- Moving platform of a delta robot: three pairs of rods carry it and it carries the tool. It stays level.
- Datum: its centre, with z = 0 in the plane of the three wrist axes.
- Wrists: axes level and tangent to a circle of radius 50, at 120°. Each shaft runs in two ball bearings, 19 outside and 5 wide with 21 by 1 flanges. A collar and a circlip on the shaft hold them from outside, 21.15 apart at most; joint blocks begin 39 to each side.
- Tool below, its top face at z = -30: spigot 10 by 4, three M4 threads on a 30 circle. Its screws go in from above. Its 6 mm pointer slides up through the spigot, to 8 above the wrist axes.
- Payload 0.5 kg; 100 N upward on the tool.
- Every gram is accelerated by the drives.
- Yearly need: 10.

Three bearing axes and a tool face have to keep their places to each other, so I make one piece instead of bolting lugs to a plate. It is milled from 6061 plate as a three-armed star, 18 mm thick, with an upright lobe on each arm.

The lobes are 19.05 mm thick. With the two flanges that makes 21.05 mm, which leaves 0.1 mm of end play between the shaft's collar and its circlip. Each is bored right through in one pass, so its two bearings line up. A lobe is 28 mm wide and ends 12.5 mm above the axis, which leaves at least 3 mm around the bearings. Chamfers of 8 mm on top and 16 mm under the outer edge take off metal that carries little.

A 10 mm hole centres the tool; it goes right through, so that the pointer can rise. The three M4 heads are sunk 4.5 mm into the star's top. Blends of 12 mm join its arms.

The model, in OpenSCAD:

```openscad
/* Platform. */

$fn = 96;

PLATFORM_RADIUS = 50;
ARM_THICK = 19.05;
HUB_SINK = [8, 4.5];
EDGE = 0.5; // broken edges and lead-ins
CROSS_BEARING = [10, 19, 5]; // F6800
BEARING_PRESS = 0.01;
LOBE_WIDTH = 28;
LOBE_TOP = 12.5;
LOBE_CHAMFER = 8;
LOBE_HEEL = 16; // the chamfer under it
STAR_TOP = -12;
STAR_BOTTOM = -30;
STAR_BLEND = 12;
TOOL_PILOT_D = 10;
TOOL_SCREW_CIRCLE = 30; // three M4
CLEAR_M4 = 4.5; // clearance hole
eps = 0.01;

module polar3() {
    for (a = [0, 120, 240]) rotate(a) children();
}

// The room of a bore along z, with a lead-in at each end that is given one.
module bore(d, z0, z1, lead0 = EDGE, lead1 = EDGE) {
    r = d / 2;
    rotate_extrude()
        polygon([
            [0, z0 - eps], [r + lead0, z0 - eps],
            [r + lead0, z0], [r, z0 + lead0],
            [r, z1 - lead1], [r + lead1, z1],
            [r + lead1, z1 + eps], [0, z1 + eps]
        ]);
}

module star_outline(reach) {
    offset(r = -STAR_BLEND) offset(delta = STAR_BLEND)
        polar3()
            translate([0, -ARM_THICK / 2]) square([reach, ARM_THICK]);
}

// One lobe, seen along its cross shaft: x outward and y up.
module lobe_outline() {
    x0 = PLATFORM_RADIUS - LOBE_WIDTH / 2;
    x1 = PLATFORM_RADIUS + LOBE_WIDTH / 2;
    polygon([
        [x0, STAR_BOTTOM],
        [x1 - LOBE_HEEL, STAR_BOTTOM], [x1, STAR_BOTTOM + LOBE_HEEL],
        [x1, LOBE_TOP - LOBE_CHAMFER], [x1 - LOBE_CHAMFER, LOBE_TOP],
        [x0 + LOBE_CHAMFER, LOBE_TOP], [x0, LOBE_TOP - LOBE_CHAMFER]
    ]);
}

// The star in plan, cut to the height of the hub and the profile of the lobes.
module body() {
    intersection() {
        translate([0, 0, STAR_BOTTOM])
            linear_extrude(LOBE_TOP - STAR_BOTTOM + 1)
                star_outline(PLATFORM_RADIUS + LOBE_WIDTH / 2 + 1);
        union() {
            translate([0, 0, STAR_BOTTOM])
                cylinder(r = PLATFORM_RADIUS - LOBE_WIDTH / 4, h = STAR_TOP - STAR_BOTTOM);
            polar3()
                rotate([90, 0, 0])
                    linear_extrude(ARM_THICK + 2, center = true) lobe_outline();
        }
    }
}

difference() {
    body();
    polar3()
        translate([PLATFORM_RADIUS, 0, 0]) rotate([90, 0, 0])
            bore(CROSS_BEARING[1] - BEARING_PRESS, -ARM_THICK / 2, ARM_THICK / 2, 0.3, 0.3);
    bore(TOOL_PILOT_D, STAR_BOTTOM, STAR_TOP, lead1 = 0);
    polar3()
        translate([TOOL_SCREW_CIRCLE / 2, 0, 0]) {
            translate([0, 0, STAR_BOTTOM - 1])
                cylinder(d = CLEAR_M4, h = STAR_TOP - STAR_BOTTOM + 2);
            translate([0, 0, STAR_TOP - HUB_SINK[1]])
                cylinder(d = HUB_SINK[0], h = HUB_SINK[1] + 2);
        }
}
```
